A servo's motor, solenoid and rear bearing all hang on this plate, 1,500 a year. Places are (u, v) from its centre, in mm.

- Bearing Ø19 at (13.5, −12.5), 285 N.
- Gearmotor at (2, 12.5): Ø16 pilot, four M3 on Ø26 at 0°, 90°, 180° and 270°, 1 N m.
- Solenoid at (−23, −17): Ø10 pilot, two M3 on Ø26 at −10° and 170°. It must shift ±0.8 mm along −58.6° for setting, then hold 146 N.
- Spacers with Ø5.98 × 2.2 spigots at (−15, 36), (36, 15), (0, −37.5) and (−37, 18).
- M3 posts at (−3, −12), (−17.5, 26) and (25.3, 12.8).
- A bracket's M3 screws at (−30.3, 10.3) and (−25.8, 17.0), driven from behind.

The surrounding cover leaves an octagon 87 mm across the main flats and 91 mm across the diagonal ones.

Most of the work in this plate is in its holes, so I laser cut the outline from 2.5 mm 6061-T6 and then bore, ream and mill every seat in one set-up, which keeps bearing, motor and spacers true to each other. At 2.5 mm the plate is thicker than the 2.2 mm spigots, so washers over them clamp the plate itself.

The outline is an octagon 86 mm across flats with R4 corners, inside the cover all round.

The solenoid's pilot stands in a slot 10.1 wide and its screws in slots 3.2 wide, all with 1.6 mm of travel along −58.6°. Two M3 screws at 1 N m press with about 1 / (0.2 × 0.003) = 1.67 kN each. At a friction of 0.15 they hold 500 N against 146.

The bracket holes are Ø4.2 for clinch nuts, since no spanner should be needed in front.

CAD program (OpenSCAD, mm):

```openscad
// Inner plate.

$fn = 96;

function polar(radius, angle, centre = [0, 0]) = centre + radius * [cos(angle), sin(angle)];

function heading(start, end) = atan2(end[1] - start[1], end[0] - start[0]);

// The angle between the sides a and b of a triangle.
function corner_angle(a, b, opposite) = acos((a * a + b * b - opposite * opposite) / (2 * a * b));

function offset_from(origin, angle, along, across) = polar(across, angle + 90, polar(along, angle, origin));

eps = 0.01;
LEAD_IN = 0.3;
SCREW_HOLE = 3.4;
CLOSE_HOLE = 3.2;
CLINCH_HOLE = 4.2;
OUTPUT = [13.5, -12.5];
MOTOR = [2, 12.5];
SOLENOID = [-23, -17];
SPACERS = [[-15, 36], [36, 15], [0, -37.5], [-37, 18]];
HEAD_SEAT = 6;
INNER_HALF = 43;
INNER_FLAT = 20.5;
INNER_T = 2.5;
INNER_R = 4;
POSTS = [[-3, -12], [-17.5, 26]];
COVER_HALF = 46;
HIP = [-COVER_HALF, -3];
RIDGE = [-22, 33];
LEAD = [-30, 3.5];
MOTOR_PILOT = 16;
MOTOR_PCD = 26;
MODULE = 0.7;
PINION_Z = 23;
IDLER_Z = 50;
IDLER_PINION_Z = 26;
GEAR_Z = 58;
ARM_L = MODULE * (PINION_Z + IDLER_Z) / 2;
IDLER_TO_GEAR = MODULE * (IDLER_PINION_Z + GEAR_Z) / 2;
ARM_ANGLE = heading(MOTOR, OUTPUT) - corner_angle(ARM_L, norm(OUTPUT - MOTOR), IDLER_TO_GEAR);
EAR = [36, -15];
ARM_PIN = offset_from(MOTOR, ARM_ANGLE, EAR[0], EAR[1]);
SOLENOID_PILOT = 10;
SOLENOID_PCD = 26;
SLOT_TRAVEL = 1.6;
PILOT_SLOT = SOLENOID_PILOT + 0.1;
SOLENOID_TURN = -10;
CRANK_L = 8.5;
TOGGLE_REST = 21;  // seated, the link pulls 2 mm beside the solenoid's axis, against 0.4 mm of friction in its bushes at a coefficient of 0.2
CRANK_ANGLE = heading(ARM_PIN, SOLENOID) - TOGGLE_REST;
CRANK_PIN = polar(CRANK_L, CRANK_ANGLE, SOLENOID);
LINK_ANGLE = heading(ARM_PIN, CRANK_PIN);
SPRING_ARM = 16;
SPRING_SPAN = 17;
SPRING_POST = offset_from(MOTOR, ARM_ANGLE, -SPRING_ARM, SPRING_SPAN);
BEARING_D = 19;
BEARING_FIT = 0.01;
BEARING_SEAT = BEARING_D + BEARING_FIT;
BRACKET_ANGLE = heading(HIP, RIDGE);
BRACKET_HOLES = [[5.5, 4], [13.5, 4]];
BRACKET_SCREWS = [for (hole = BRACKET_HOLES) offset_from(LEAD, BRACKET_ANGLE, hole[0], hole[1])];

MOTOR_SCREWS = [for (a = [0, 90, 180, 270]) polar(MOTOR_PCD / 2, a, MOTOR)];
SOLENOID_SCREWS = [for (a = [SOLENOID_TURN, SOLENOID_TURN + 180]) polar(SOLENOID_PCD / 2, a, SOLENOID)];
CLEAR_HOLES = concat(POSTS, MOTOR_SCREWS, [SPRING_POST]);

function octagon(half, flat) = [
    [-half, flat], [-half, -flat], [-flat, -half], [flat, -half],
    [half, -flat], [half, flat], [flat, half], [-flat, half]
];

module at(places) {
    for (p = places) translate(p) children();
}

// Sweeps its child along the solenoid's travel.
module solenoid_slot() {
    rotate(LINK_ANGLE)
        hull()
            for (x = [-SLOT_TRAVEL / 2, SLOT_TRAVEL / 2])
                translate([x, 0]) children();
}

// Cutter for the chamfer of a hole's rim on the bottom face.
module lead_in(diameter) {
    translate([0, 0, -eps])
        cylinder(h = LEAD_IN + 2 * eps, d1 = diameter + 2 * (LEAD_IN + eps), d2 = diameter - 2 * eps);
}

// The same on the top face.
module top_lead_in(diameter) {
    translate([0, 0, INNER_T]) mirror([0, 0, 1]) lead_in(diameter);
}

module outline() {
    difference() {
        offset(r = INNER_R) offset(delta = -INNER_R)
            polygon(octagon(INNER_HALF, INNER_FLAT));
        at([SOLENOID]) solenoid_slot() circle(d = PILOT_SLOT);
        at(SOLENOID_SCREWS) solenoid_slot() circle(d = CLOSE_HOLE);
        at([OUTPUT]) circle(d = BEARING_SEAT);
        at([MOTOR]) circle(d = MOTOR_PILOT);
        at(SPACERS) circle(d = HEAD_SEAT);
        at(CLEAR_HOLES) circle(d = SCREW_HOLE);
        at(BRACKET_SCREWS) circle(d = CLINCH_HOLE);
    }
}

difference() {
    linear_extrude(INNER_T) outline();
    at([OUTPUT]) lead_in(BEARING_SEAT);
    at(SPACERS) lead_in(HEAD_SEAT);
    at([MOTOR]) top_lead_in(MOTOR_PILOT);
    at([SOLENOID]) solenoid_slot() top_lead_in(PILOT_SLOT);
}
```
